A heated aluminium core in a glue head has two cartridge heaters standing in wells that open at its top. Something must keep them in.

- Datum: the core's axis and its top face.
- Core: 48 mm in diameter, inside a barrel of 52 mm bore. It should not touch the barrel if knocked sideways.
- Heaters: 6 mm in diameter, flush with the top face, 19.5 mm left and right of the axis. Each stands on a step in its well, and its leads leave downward through a 4.1 mm hole in the core.
- Free threads: two M3, 19.5 mm in front of and behind the axis.
- Glue cartridge: 25 mm in diameter, passes down the middle at every change.
- Screw heads on the air cap turn 4.5 mm above the datum.
- Temperature: 130 °C, up to 150 °C at the heaters. Load: only the heaters' weight, if the head is turned over, and the push of their leads from below.
- 300 a year.

The load is next to nothing, so heat and clearance decide. PTFE stands 150 °C with a wide margin and conducts little heat to the barrel. The ring is turned and parted off, faced, then drilled in a jig.

At 50 mm outside it stands 1 mm proud of the core all round and 1 mm short of the barrel. If the core is pushed sideways at the top, plastic meets the barrel before metal does. The 27 mm hole lets the 25 mm cartridge through with 1 mm to spare on each side, and the ring between covers both heater wells.

It is 3 mm thick. The M3 countersinks take 1.7 mm of that, down to the 3.4 mm holes, and leave 1.3 mm below them, and 1.5 mm remains below the air cap's turning screw heads.

The part in build123d (millimetres):

```python
"""Core ring, upright on the core's axis. z = 0 is the barrel's underside; the core's top face, the datum, is at z = 110."""

from build123d import *

CLEAR = {3: 3.4, 4: 4.5, 5: 5.5, 6: 6.6, 8: 9}  # ISO 273 medium
SUNK_HEAD = {3: (6.72, 2), 4: (8.96, 2.5), 5: (11.2, 3)}  # ISO 10642: head, key
CORE_D = 48
CORE_TOP = 110
RING_T = 3
HEATER_R = 19.5
CARTRIDGE_D = 25
RING = ([(CORE_D + 2, CORE_TOP), (CORE_D + 2, CORE_TOP + RING_T)], [(CARTRIDGE_D + 2, CORE_TOP), (CARTRIDGE_D + 2, CORE_TOP + RING_T)])
DOWN = (0, 0, -1)
RIGHT = (1, 0, 0)
CUT, STANDING = Mode.SUBTRACT, (Align.CENTER, Align.CENTER, Align.MIN)


def about(size, middle=0):
    return middle - size / 2, middle + size / 2


def facing(point, way):
    """A place at the point whose z axis points that way."""
    return Location(Plane(point, x_dir=RIGHT if abs(Vector(way).X) < 0.01 else None, z_dir=way))


RING_SCREWS = [(0, y) for y in about(2 * HEATER_R)]


def outline(points):
    """A sketch through the points; a third number rounds that corner."""
    if sum(a[0] * b[1] - a[1] * b[0] for a, b in zip(points, points[1:] + points[:1])) < 0:
        points = points[::-1]
    with BuildSketch(mode=Mode.PRIVATE) as sketch:
        Polygon(*[p[:2] for p in points], align=None)
        for x, y, radius in [p for p in points if len(p) == 3]:
            fillet(sketch.vertices().sort_by_distance((x, y, 0))[0], radius)
    return sketch.sketch


def turned(outside, inside=None, *grooves, plane=Plane.XZ):
    inside = inside or [(0, outside[0][1]), (0, outside[-1][1])]
    revolve(plane * outline([(d / 2, z) for d, z in outside + inside[::-1]]), Axis.Z)
    for root, z, width in grooves:
        revolve(plane * outline([(root / 2, z), (root, z), (root, z + width), (root / 2, z + width)]), Axis.Z, mode=CUT)


def holes(points, way, d, depth):
    with Locations(*[facing(p, way) for p in points]):
        Cylinder(d / 2, depth, align=STANDING, mode=CUT)


def countersinks(points, way, d, depth):
    holes(points, way, CLEAR[d], depth)
    with Locations(*[facing(p, way) for p in points]):
        Cone(SUNK_HEAD[d][0] / 2, d / 2, (SUNK_HEAD[d][0] - d) / 2, align=STANDING, mode=CUT)


def at_z(z, points):
    return [(x, y, z) for x, y in points]


with BuildPart() as ring:
    turned(*RING)
    countersinks(at_z(CORE_TOP + RING_T, RING_SCREWS), DOWN, 3, RING_T)

result = ring.part
```
